Two of these keep a robot vacuum's battery pack from rattling.
- Pack: 135 mm long, 19.2 mm wide, 205 g. Its underside is round, with a radius of 9.3 mm.
- The pack's lowest line lies 2 mm above the bottom shell's flat floor, when it is up against the roof of its bay.
- The bay is 21 mm wide.
- Pack and bay vary by some tenths of a millimetre.
- The robot bumps over sills and may be carried upside down.
- 200,000 a year.

A hard rib would either rattle or press on the cells as the sizes vary. Foam takes up the difference. At 3 mm thick it is squeezed to 2 mm under the pack, so a third of its height is in use, and it still touches if the gap grows by some tenths.

The pad is 20 × 14 mm with 1 mm corners, die cut from sheet. Because the pack is round below, it presses only a strip about 9 mm wide; the rest of the 14 mm stands up beside it and steadies it sideways. The pad leaves 3.5 mm to each wall of the bay, so it needn't be placed exactly. Each one carries about 1 N of the pack's weight.

The model, in FreeCAD:

```python
"""Battery pad."""

import FreeCAD as App
import Part
from FreeCAD import Vector

FOAM = 3  # thickness of the sheet, before it is squeezed


def make_battery_pad():
    """Squeezed to 2, it takes up the sizes of the pack and its bay."""
    pad = Part.makeBox(20, 14, FOAM, Vector(-10, -7, 0))
    corners = [e for e in pad.Edges if abs(e.CenterOfMass.z - FOAM / 2) < 1e-6]
    return pad.makeFillet(1, corners)


result = make_battery_pad()
Part.show(result)
```
